Behind a cash drawer's rear wall goes one piece that both latches the drawer and stops it. Positions with the drawer latched, in mm: x from the middle, y back from the case's front, z up from the counter.
- Rear wall: outer face y 287, underside of the floor z 27.3. M3 screws come through from inside at x ±8 and ±38, z 33.
- A 5 mm striker pin with a 3.5 mm tail hangs at (-24, 310), its shoulder seated at z 38. It takes a 126 N forward pull, 3.4 mm below the seat.
- Stops at x ±22, with tops at z 24.7, meet the piece's front face at full travel and its rear face at the other end; up to 130 N each. The case floor is at z 18.2.
- A 4 mm rod turns at x 0, z 46, in a wall slot open at the top. Close that slot; the piece is fitted from above.
- One per drawer, 50,000 yearly.

Both jobs fit on one flat plate with a single bend: 2.28 mm DC01 from a progressive die, tumbled and zinc-plated. The gauge gives M3 four and a half turns, so the die taps the holes and no nuts are needed.

The plate is 88 mm wide and runs from z 20 to z 60. Its lower edge hangs 7 mm below the drawer's floor and overlaps the stops by 4.7 mm. Two stops at 130 N, 11 mm below the screws, bend it at about 50 MPa across the screw row.

The pin stands on a tongue, 12 mm wide, cut free from the plate and folded back. Reliefs beside it keep the bend from tearing. The pin's pull, 4.5 mm off the tongue's middle, bends it at about 80 MPa across the pin's hole.

A 4.6 mm slot, open at the bottom, slides down over the rod, and its rounded top closes the bearing.

The part in OpenSCAD (millimetres):

```openscad
/* Striker plate. */

$fn = 96;
eps = 0.01;

T_STRIKER = 2.28;
DRAWER_REAR = 287;
LOCK_Z = 46;
ROD_D = 4;
ROD_PLAY = 0.6;
SHELF_Z = 30.5;
PAD_H = 3;
LEVER_Z = SHELF_Z + PAD_H;
CATCH_AT = [-10.5, DRAWER_REAR + 23];
STRIKER_R = 13.5;
STRIKER_TAIL = 3.5;
HOLE_PLAY = 0.2;
STRIKER_X = CATCH_AT[0] - STRIKER_R;
STRIKER_Z = LEVER_Z + 4.5;
PLATE_X = 44;
PLATE_BOTTOM = 20;
PLATE_TOP = 60;
PLATE_SCREW_X = 38;
PLATE_INNER_X = 8;
PLATE_SCREW_Z = 33;  // a row close over the drawer's fold, which leads the stop's blow into the floor and spares the thin wall
PLATE_SCREWS = [for (x = [PLATE_SCREW_X, PLATE_INNER_X], s = [-1, 1]) [s * x, PLATE_SCREW_Z]];

half = 6;
relief = STRIKER_Z - 1.5 * T_STRIKER;
tip = CATCH_AT[1] + half;

// The upright plane at y, with x to the right and z up; its normal points to the front.
module facing(y) {
    translate([0, y, 0]) rotate([90, 0, 0]) children();
}

// Points of an arc about c, from angle a to angle b.
function arc(c, r, a, b, n = 24) =
    [for (i = [0 : n]) let (t = a + (b - a) * i / n) c + r * [cos(t), sin(t)]];

module web() {
    facing(DRAWER_REAR + T_STRIKER)
        linear_extrude(T_STRIKER)
            difference() {
                // rounds outer and inner corners to a radius of 1
                offset(r = 1) offset(r = -2) offset(delta = 1)
                    difference() {
                        translate([-PLATE_X, PLATE_BOTTOM])
                            square([2 * PLATE_X, PLATE_TOP - PLATE_BOTTOM]);
                        // frees the striker's tongue
                        translate([STRIKER_X, relief + 20])
                            square([2 * half + 5, 40], center = true);
                    }
                // caps the rod's bearing
                hull()
                    for (s = [-1, 1])
                        translate([0, LOCK_Z - 20 + s * 20])
                            circle(d = ROD_D + ROD_PLAY);
                // tapped M3
                for (p = PLATE_SCREWS)
                    translate(p) circle(r = 1.5);
            }
}

// bent tongue, its inside radius equal to the sheet's thickness
module tongue() {
    bend = [DRAWER_REAR + 2 * T_STRIKER, STRIKER_Z - T_STRIKER];

    intersection() {
        // bent sheet, seen from the side
        translate([STRIKER_X - half - eps, 0, 0])
            rotate([90, 0, 90])
                linear_extrude(2 * (half + eps))
                    polygon(concat(
                        [[DRAWER_REAR, relief - 2]],
                        arc(bend, 2 * T_STRIKER, 180, 90),
                        [[tip, STRIKER_Z + T_STRIKER], [tip, STRIKER_Z]],
                        arc(bend, T_STRIKER, 90, 180),
                        [[DRAWER_REAR + T_STRIKER, relief - 2]]
                    ));

        // outline from above, with the rounded tip and the hole for the striker's tail
        translate([0, 0, relief - 2 - eps])
            linear_extrude(STRIKER_Z + T_STRIKER - relief + 2 + 2 * eps)
                difference() {
                    hull() {
                        translate([STRIKER_X - half, DRAWER_REAR - eps])
                            square([2 * half, T_STRIKER]);
                        for (s = [-1, 1])
                            translate([STRIKER_X + s * (half - 4), tip - 4])
                                circle(r = 4);
                    }
                    translate([STRIKER_X, CATCH_AT[1]])
                        circle(d = STRIKER_TAIL + HOLE_PLAY);
                }
    }
}

union() {
    web();
    tongue();
}
```
